The housing closes the bottom of a hanging whip head and carries its spindle, which turns at 1,800 rpm. Heights count upward from the lower edge of the head's tubular cover, 220 mm outside and 212 mm in its bore, held by four radial M8 screws at 13 mm. Two 35 × 72 × 17 bearings sit with their lower faces at 20 and 102 mm. A flywheel turns above 134 mm, with a 46 mm boss that reaches down to the upper bearing, and a flail hub 180 mm wide below −10 mm. A seal cap 112 mm wide and 8 mm thick, with four M6 screws on an 88 mm circle, closes the bore from below and reaches up inside it to the lower bearing. Cold motor exhaust must leave downward. If one flail breaks, the other pulls 6 kN sideways at −54 mm. We need 40 a year, for dusty silos.

The sideways pull acts 82 mm below the lower bearing, and the bearings are 82 mm apart. So the lower one takes 12 kN and the upper one 6 kN. Both must line up, and I bore their seats in one pass as a single 72 mm bore. A lip at its top, open to 62 mm, stops the upper bearing.

Turned 6061-T6 keeps the hanging head light. The neck has 12 mm of wall round the bore, and 12 kN presses the seat with 10 MPa.

A 25 mm long spigot of 211.8 mm centres the cover and holds its screws. The flange below it is 8 mm thick and stays 2 mm clear of the flail hub. A recess 120 mm wide and 15 mm deep hides the cap and its screw heads.

Six 14 mm holes outside the neck let the exhaust out. Together they open 924 mm².

The part in build123d (millimetres):

```python
"""Bearing housing. z points up from the top of the head; the cover's lower edge, the brief's zero, lies at z = -477."""

import math
from collections import namedtuple
from build123d import *

X, Y, Z = Vector(1, 0, 0), Vector(0, 1, 0), Vector(0, 0, 1)
UP = (Align.CENTER, Align.CENTER, Align.MIN)
G34, G38 = 26.441, 16.662  # ISO 228 G3/4 and G3/8
PITCH = {6: 1, 8: 1.25, 10: 1.5, 12: 1.75, 14: 1.5, 16: 2, 20: 2.5, 25: 1.5, 44: 1.5, 58: 1.5, 60: 2, G34: 1.814, G38: 1.337}
TAP_DRILL = {6: 5, 8: 6.8, 10: 8.5, 12: 10.2, 16: 14, 20: 17.5, G34: 24.65}
EDGE = 1
HEAD_D = 220
COVER_WALL = 5
MANIFOLD_H = 60
RIM_H = 8
SPIGOT_L = 25
COVER_BORE = HEAD_D - 2 * COVER_WALL + 2  # bored at both ends
SPIGOT_D = COVER_BORE - 0.2
COVER_END, COVER_SCREWS, COVER_SCREW_Z = -477, 4, 13
BEARING_D = 72
UPPER_BEARING = -358
NECK_D, NECK_TOP, HOUSING_FACE, HOUSING_RECESS_D, EXHAUST_R, EXHAUST_D, EXHAUSTS = 96, -352, -470, 120, 96, 14, 6
CAP_SCREW_R = 44
Drilled = namedtuple("Drilled", "at along d depth tap blind ream sink", defaults=(0, False, False, 0))


def at(origin, along=Z, across=None):
    """A place whose z lies along one way and whose x lies across it."""
    along = Vector(along).normalized()
    across = Vector(across) if across is not None else (Y if abs(along.X) > 0.9 else X)
    return Location(Plane(Vector(origin), x_dir=across - along * across.dot(along), z_dir=along))


def polar(r, angle, z=0):
    return Vector(r * math.cos(math.radians(angle)), r * math.sin(math.radians(angle)), z)


def circle_of(count, first=0):
    return [first + 360 * k / count for k in range(count)]


def tapped(start, along, size, depth, blind=False):
    return Drilled(Vector(start), Vector(along), TAP_DRILL[size], depth, size, blind)


def drilled(start, along, d, depth, ream=False):
    return Drilled(Vector(start), Vector(along), d, depth, ream=ream)


def drill(holes):
    """Cuts holes into the part that is being built. A blind thread is drilled three pitches deeper."""
    for h in holes:
        with Locations(at(h.at, h.along)):
            Cylinder((h.tap or h.d) / 2, h.depth, align=UP, mode=Mode.SUBTRACT)
            if h.sink:
                Cone(h.sink / 2, 0, h.sink / 2, align=UP, mode=Mode.SUBTRACT)
            if h.blind:
                full = h.depth + 3 * PITCH.get(h.tap, 0)
                Cylinder(h.d / 2, full, align=UP, mode=Mode.SUBTRACT)
                with Locations((0, 0, full)):
                    Cone(h.d / 2, 0, 0.3 * h.d, align=UP, mode=Mode.SUBTRACT)


def outline(points):
    """A face through corner points, whichever way round they are listed."""
    area = sum(a[0] * b[1] - b[0] * a[1] for a, b in zip(points, [*points[1:], points[0]]))
    return Polygon(*(points if area > 0 else points[::-1]), align=None, mode=Mode.PRIVATE)


HEAD_R, SPIGOT_R, HOUSING_TOP = HEAD_D / 2, SPIGOT_D / 2, COVER_END + SPIGOT_L
COVER_ANGLES, COVER_ROWS = circle_of(COVER_SCREWS, 45), (-MANIFOLD_H - COVER_SCREW_Z, COVER_END + COVER_SCREW_Z)
HOUSING_BORE_R = BEARING_D / 2 - 0.01
HOUSING_END = COVER_END - RIM_H
HOUSING_PROFILE = [(BEARING_D / 2 - 5, NECK_TOP), (NECK_D / 2 - EDGE, NECK_TOP), (NECK_D / 2, NECK_TOP - EDGE), (NECK_D / 2, HOUSING_TOP), (SPIGOT_R - EDGE, HOUSING_TOP),
                   (SPIGOT_R, HOUSING_TOP - EDGE), (SPIGOT_R, COVER_END), (HEAD_R, COVER_END), (HEAD_R, HOUSING_END + EDGE), (HEAD_R - EDGE, HOUSING_END),
                   (HOUSING_RECESS_D / 2, HOUSING_END), (HOUSING_RECESS_D / 2, HOUSING_FACE), (HOUSING_BORE_R + EDGE, HOUSING_FACE), (HOUSING_BORE_R, HOUSING_FACE + EDGE),
                   (HOUSING_BORE_R, UPPER_BEARING + 0.2), (BEARING_D / 2 - 5, UPPER_BEARING + 0.2)]
HOUSING_HOLES = [*[drilled(polar(EXHAUST_R, a, HOUSING_END), Z, EXHAUST_D, HOUSING_TOP - HOUSING_END) for a in circle_of(EXHAUSTS)],
                 *[tapped(polar(CAP_SCREW_R, a, HOUSING_FACE), Z, 6, 14, blind=True) for a in circle_of(4)],
                 *[tapped(polar(SPIGOT_R, a, COVER_ROWS[1]), polar(-1, a), 8, 16, blind=True) for a in COVER_ANGLES]]
profile = HOUSING_PROFILE
holes = HOUSING_HOLES

with BuildPart() as piece:
    with BuildSketch(Plane.XZ):
        add(outline(profile))
    revolve(axis=Axis.Z)
    drill(holes)

result = piece.part
```
